A small quadcopter's frame is a bonded sandwich, and this is its middle layer. From the plate's centre (x forward), the two 0.7 mm metal skins share an outline: a body 88 mm long and up to 35 wide, with arms 15 to 19 wide at 65 degrees to x, out to motors at (±40, ±50), and notches of 1.7 radius at (±14, ±18.2). Spacers of 4 mm diameter and 3 mm length hold the skins apart: four on a 12 mm circle round each motor, at 45 degrees to the arm, and four at x = -12.95 and 24.75, y = ±8.75. Motor shafts with 4 mm circlips reach 1.2 mm below the upper skin's top face. Ties pass through 1.2 x 3.3 mm slots, which run along y at (±14 ±1.75, ±13.8) and along x at (36.4 and -40, ±7 ±1.75), (-38.8, ±11.1) and (-30.5, ±10.7). A knock of 150 N at a motor must pass through. Every gram counts; one is needed a year.

The core keeps the skins apart and carries the shear between them. I rout it from 3 mm solid PVC sheet, the length of the spacers, whose holes are 4.1 mm to leave room for glue.

Solid PVC under the whole outline would weigh about 25 g. Windows in the body and along each arm take out some 10 g. Along the arms they leave 2 mm rims at both edges. With the skins' middles 3.7 mm apart, a 150 N knock gives 150/(2 x 2 x 3.7) = 10 MPa there, which rigid PVC bears. The material stays whole round the motor screws, where the load enters.

Window corners have a 1.5 mm radius, so a 3 mm cutter can make them. Under each motor a 6 mm pocket goes 1.3 mm deep. With the upper skin's 0.7 mm that makes 2 mm, which leaves 0.8 mm under the shaft's end. The pocket is blind, so the lower skin stays backed.

The model, in CadQuery:

```python
"""Core. x and y are from the plate's centre, z is up from the core's underside."""

import math
import cadquery as cq

SKIN, CORE = 0.7, 3
MOTOR_X, MOTOR_Y = 40, 50
ARM_ANGLE = 65
PAD_R = 10.8  # over the corners of the hexagonal motor pad
PAD_FLAT = PAD_R * math.cos(math.radians(30))
ARM_NECK, ARM_ROOT = 5.3, 38  # front edge: half width at the pad, and where it is as wide as the pad again
NECK_AT = -PAD_R + ARM_NECK / math.tan(math.radians(60))
END_X, END_HALF, SHOULDER_HALF, WAIST_HALF = 44, 10.5, 16, 17.5
CORNER_R, NOTCH_R = 1.2, 1.7
SLOT_W, SLOT_L = 1.2, 3.3
POCKET_D, POCKET_DEPTH = 6, 2  # under each circlip
RIM, WINDOW_R, ARM_WINDOW = 2, 1.5, (-9, -36)  # windows in the core: the rim left round them, and their ends along each arm
BODY_WINDOWS = [(-42, -28, 5.6), (-26, -17, 22), (-9, 9, 31), (11, 20.5, 20), (22.5, 33, 9.4)]  # from x, to x, width
SPACER_HOLE = 4.1
ROD = 2.4  # of the roll cage tied to the plate: two hoops across it, two rails along it
BEND_R = 3
RAIL_Y = 7
HOOP_X = 14
HOOP_LEG_Y = 19.5
TIE_T = 1
TIE_OFF = (ROD + SLOT_W) / 2 - 0.05  # from a rod to the middle of the slot beside it
HOOP_TIE_Y = 13.8
TAIL_TIE_X = -40  # these two ties hold the rails' rear hooks, and nothing else
NOSE_TIE_X = 36.4  # these two ties also hold the camera's bracket
VTX_TIE_X = -30.5
LEAD_X = -38.8
LEAD_SLOT_Y = 11.1
FOOT_CIRCLE = 12
ROTORS = {"front left": (1, 1, -1, 18), "front right": (1, -1, 1, 19), "rear right": (-1, -1, -1, 5), "rear left": (-1, 1, 1, 15)}
SLEEVE_T = 0.2
TABLE_FROM = -17.5  # electronics table on the plate, ahead of the video transmitter; its legs stand over the body's four spacers
TABLE_TO = 27.5
TABLE_W = 23
LEG = 5.5
LEG_SET = 1.8  # the rear legs stand in from the table's end, so that the transmitter's plugs pull out
LEG_XS = (TABLE_FROM + LEG_SET + LEG / 2, TABLE_TO - LEG / 2)
LEGS = [(x, s * (TABLE_W - LEG) / 2) for x in LEG_XS for s in (1, -1)]
VTX_W = 20


def sin(degrees):
    return math.sin(math.radians(degrees))


def cos(degrees):
    return math.cos(math.radians(degrees))


def on_arm(sx, along, across):
    """A point of a left arm: outward from its motor, and across toward the nose."""
    return (sx * (MOTOR_X + along * cos(ARM_ANGLE)) + across * sin(ARM_ANGLE), MOTOR_Y + along * sin(ARM_ANGLE) - sx * across * cos(ARM_ANGLE))


def arm_place(sx, sy):
    """Under a motor, with x pointing outward along its arm."""
    angle = math.degrees(math.atan2(sy * sin(ARM_ANGLE), sx * cos(ARM_ANGLE)))
    return cq.Location(cq.Vector(sx * MOTOR_X, sy * MOTOR_Y, 0), cq.Vector(0, 0, 1), angle)


def at_y(a, b, y):
    """Where the line through a and b has that y."""
    return (a[0] + (b[0] - a[0]) * (y - a[1]) / (b[1] - a[1]), y)


def plate_blank(thickness):
    half = [(END_X, END_HALF)]
    for sx, front_y, rear_y in ((1, SHOULDER_HALF, WAIST_HALF), (-1, WAIST_HALF, SHOULDER_HALF)):
        pad = [on_arm(sx, NECK_AT, ARM_NECK), *(on_arm(sx, PAD_R * cos(a), PAD_R * sin(a)) for a in (120, 60, 0, -60))]
        half += [at_y(pad[0], on_arm(sx, -ARM_ROOT, PAD_FLAT), front_y), *pad, at_y(pad[-1], on_arm(sx, -ARM_ROOT, -PAD_FLAT), rear_y)]
    half.append((-END_X, END_HALF))
    inside = [half[k] for k in (1, 2, 9, 14)]
    return (
        cq.Workplane("XY")
        .polyline(half + [(x, -y) for x, y in reversed(half)])
        .close()
        .extrude(thickness)
        .edges("|Z")
        .filter(lambda e: any(math.dist((e.Center().x, abs(e.Center().y)), p) < 0.01 for p in inside))
        .fillet(CORNER_R)
        .rarray(2 * HOOP_X, 2 * (HOOP_LEG_Y - BEND_R + NOTCH_R), 2, 2)  # the hoops' feet sit in these
        .circle(NOTCH_R)
        .cutThruAll()
    )


MOTORS = [(sx * MOTOR_X, sy * MOTOR_Y) for sx, sy, _, _ in ROTORS.values()]
FEET = [(FOOT_CIRCLE / 2 * cos(a), FOOT_CIRCLE / 2 * sin(a)) for a in (45, 135, 225, 315)]
HOLES = [(arm_place(sx, sy) * cq.Location(cq.Vector(*foot))).toTuple()[0][:2] for sx, sy, _, _ in ROTORS.values() for foot in FEET] + LEGS
VTX_HALF = VTX_W / 2 + SLEEVE_T
SLOTS = [*((sx * HOOP_X + side * TIE_OFF, sy * HOOP_TIE_Y, 90) for sx in (1, -1) for sy in (1, -1) for side in (1, -1)),
         *((x, sy * RAIL_Y + side * TIE_OFF, 0) for x in (NOSE_TIE_X, TAIL_TIE_X) for sy in (1, -1) for side in (1, -1)),
         *((x, sy * y, 0) for x, y in ((LEAD_X, LEAD_SLOT_Y), (VTX_TIE_X, VTX_HALF + TIE_T / 2)) for sy in (1, -1))]


def core_windows(thickness):
    def front(along):
        return PAD_FLAT + (ARM_NECK - PAD_FLAT) * (along + ARM_ROOT) / (NECK_AT + ARM_ROOT) - RIM

    outer, inner = ARM_WINDOW
    corners = [(outer, front(outer)), (inner, front(inner)), (inner, RIM - PAD_FLAT), (outer, RIM - PAD_FLAT)]
    windows = cq.Workplane("XY")
    for sx in (1, -1):
        points = [on_arm(sx, *corner) for corner in corners]
        for sy in (1, -1):
            windows = windows.polyline([(x, sy * y) for x, y in points]).close()
    for start, end, width in BODY_WINDOWS:
        windows = windows.moveTo((start + end) / 2, 0).rect(end - start, width)
    return windows.extrude(thickness).edges("|Z").fillet(WINDOW_R)


def plate_layer(thickness, hole, pocket):
    layer = plate_blank(thickness).pushPoints(HOLES).circle(hole / 2).cutThruAll()
    for direction in (0, 90):
        places = [(x, y) for x, y, d in SLOTS if d == direction]
        layer = layer.pushPoints(places).slot2D(SLOT_L, SLOT_W, direction).cutThruAll()
    pockets = cq.Workplane("XY", origin=(0, 0, thickness)).pushPoints(MOTORS).circle(POCKET_D / 2).extrude(-pocket)
    return layer.cut(pockets)


core = plate_layer(CORE, SPACER_HOLE, POCKET_DEPTH - SKIN).cut(core_windows(CORE))

result = core
```
